In each wheel hub of a shopping robot, two 6205 bearings sit on one shaft. This part keeps their inner rings apart while a nut clamps the stack.

- Shaft seat: 25.01 diameter.
- Inner rings: 33.6 outside diameter; their facing sides are 28 apart.
- A separate sleeve of the same length, 47 inside diameter, stands between the outer rings and must not be touched.
- Clamping force: about 10 kN.
- It turns with the shaft, in a sealed and greased hub.
- Four hubs a cart: 40 a year.

Length is what matters here. If this spacer and the outer sleeve differ, the nut preloads the bearings or leaves them loose. Both are therefore made to 28 mm, with the ends faced square to the bore, and each spacer is paired with a sleeve that matches its length within 0.02 mm. A general tolerance of ±0.2 mm isn't enough: it lets the two differ by 0.4 mm, which is more than the bearings' own play takes up.

It is a plain turned ring of free-cutting steel 11SMnPb30. The bore is 25.2, so it slides over the shaft's seat with 0.19 mm of play and leaves the centring to the bearings.

The outside diameter is 31. That stays inside the rings' 33.6, so the spacer presses only on the inner rings and keeps off the seals, and it leaves 8 mm all round to the outer sleeve. The section is π/4 × (31² − 25.2²) = 256 mm², so 10 kN gives 39 MPa, which mild free-cutting steel bears without hardening.

The part in CadQuery (millimetres):

```python
"""Inner spacer."""

import cadquery as cq

BEARING_BORE = 25
BEARING_W = 15
BEARINGS_AT = (20, 63)


def tube(bore, d, z0, z1):
    return (
        cq.Workplane("XY", origin=(0, 0, z0))
        .circle(d / 2)
        .circle(bore / 2)
        .extrude(z1 - z0)
    )


SPACER_L = BEARINGS_AT[1] - BEARINGS_AT[0] - BEARING_W
INNER_SPACER = (BEARING_BORE + 0.2, 31)

result = tube(*INNER_SPACER, 0, SPACER_L)
```
